A thumb lever that keeps a drone's folding arm open. x runs outward from the joint face, z up from the arm's axis, in mm.

The lever turns on a cross pin, a 4 mm slotted spring pin, at x 15, z 28.5, between ears 20.4 apart. The arm's top below it is flat at z 24 out to x 80. On the frame side stands a catch 20 wide, from x −10 to 0, its top at z 31. The lever must ride over this as the arm swings home, drop behind it, and let go when the tail is pressed.

A 10 mm spring stands at x 42 on z 22 and is 14 long with the latch shut. It pushes up with 12 N, rising to about 30 N with the tail down. Motor torque pulls the catch against the lever with 215 N along x. Used with wet gloves; 800 a year.

The hook is square, so a pull along the arm cannot cam it open. Its face overlaps the catch from z 26 to 31, and the middle of that is 28.5, level with the pin: the 215 N passes through the pivot and does not lift the lever. There is 0.15 mm of play behind the catch, and under load the pivot hole's slack on its pin adds up to 0.35. The nose ahead of the hook slopes, and rides up the catch as the arm closes.

Pressing the tail turns the lever 13 degrees, until its underside lies on the arm. The hook's corner is then at z 31.7 and clears the catch. The tail reaches x 80, so a thumb near its end needs about 14 N against 30 N of spring.

I mill the side profile from 6061, 20 mm wide to fit the ears, then face the back and cut the 10.5 mm spring seat. The pivot hole is 4.7 mm. The ears squeeze the spring pin to 4 mm, but free it measures 4.4 to 4.6, and it swells back toward that in the 20.4 mm between them. In a 4.3 mm hole the lever could bind and its hook fail to drop; 4.7 clears the thickest pin by 0.1. The lever is anodised.

The part in build123d (millimetres):

```python
"""Latch lever. The slope of its nose lifts it as the arm swings home. Its hook is square: it drops right behind the catch on the frame side, or not at all."""

import math
from collections import namedtuple
from build123d import *

UP = (Align.CENTER, Align.CENTER, Align.MIN)
NY = (0, -1, 0)
PZ = (0, 0, 1)
PITCH = {3: 0.5, 4: 0.7, 5: 0.8, 6: 1.0, 10: 1.0}  # ISO metric coarse; M10 is fine
Hole = namedtuple("Hole", "kind d at along depth lead", defaults=(0,))  # kind: drill, flat, ream, bore, tap or blind tap


def cos(degrees):
    return math.cos(math.radians(degrees))


def tan(degrees):
    return math.tan(math.radians(degrees))


FLANGE_H = 48
CATCH_L = 10
CATCH_TOP = 31
LATCH_X = 15
LATCH_Z = 28.5
LATCH_LIFT = 13
LATCH_W = 20
LATCH_EYE = 4.7  # the spring pin swells between the ears, to 4.6 at most
HOOK_Z, HOOK_ROOF, HOOK_NOSE, HOOK_PLAY, LEVER_TOP, LEVER_TAIL = 26, 33.6, -26, 0.15, 40, 80
SPRING_X = 42
SPRING_SEAT = 10.5
SPRING_FOOT = 22
SPRING_L = 14


def facing(at, way, x=None):
    """The place at a point whose z axis points that way."""
    return Location(Plane(tuple(at), x_dir=x, z_dir=tuple(way)))


def rod(d, at, along, length, mode=Mode.ADD):
    with Locations(facing(at, along)):
        Cylinder(d / 2, length, align=UP, mode=mode)


def cut_holes(holes):
    for hole in holes:
        rod(hole.d, hole.at, hole.along, hole.depth, Mode.SUBTRACT)
        if hole.kind == "blind tap":
            rod(hole.d - PITCH[hole.d], hole.at, hole.along, hole.depth + 3 * PITCH[hole.d], Mode.SUBTRACT)
        if hole.lead:
            with Locations(facing(hole.at, hole.along)):
                Cone(hole.d / 2 + hole.lead, hole.d / 2, hole.lead, align=UP, mode=Mode.SUBTRACT)


def corners_near(sketch, points, within=2):
    return [v for v in sketch.vertices() if any(math.dist((v.X, v.Y), p) < within for p in points)]


LATCH_HOLES = [Hole("drill", LATCH_EYE, (LATCH_X, LATCH_W / 2, LATCH_Z), NY, LATCH_W),
               Hole("flat", SPRING_SEAT, (SPRING_X, 0, LATCH_Z - 2), PZ, SPRING_FOOT + SPRING_L - LATCH_Z + 2)]

seat, hook, drop = FLANGE_H / 2, -CATCH_L - HOOK_PLAY, LATCH_Z - FLANGE_H / 2
tail = lambda x: (x, LATCH_Z - drop / cos(LATCH_LIFT) + (x - LATCH_X) * tan(LATCH_LIFT))  # lies on the arm's flat top when pressed
with BuildPart() as lever:
    with BuildSketch(Plane.XZ) as side:
        Polygon((HOOK_NOSE, CATCH_TOP + 3), (hook - 5, HOOK_Z), (hook, HOOK_Z), (hook, HOOK_ROOF), (1.5, HOOK_ROOF), (1.5, seat),
                (LATCH_X + drop * tan(LATCH_LIFT / 2), seat), tail(LEVER_TAIL), (LEVER_TAIL, LEVER_TOP + 2), (SPRING_X + 8, LEVER_TOP), (0, LEVER_TOP), (HOOK_NOSE, CATCH_TOP + 5.5), align=None)
        fillet(corners_near(side, [(hook, HOOK_ROOF), (1.5, HOOK_ROOF)]), HOOK_ROOF - CATCH_TOP)
        fillet(corners_near(side, [(LATCH_X, seat)]), drop)
        fillet(corners_near(side, [(SPRING_X + 8, LEVER_TOP), (0, LEVER_TOP)]), 40)
        fillet([v for v in side.vertices() if v.X in (HOOK_NOSE, LEVER_TAIL)], 1)
    extrude(amount=LATCH_W / 2, both=True)
    cut_holes(LATCH_HOLES)

result = lever.part
```
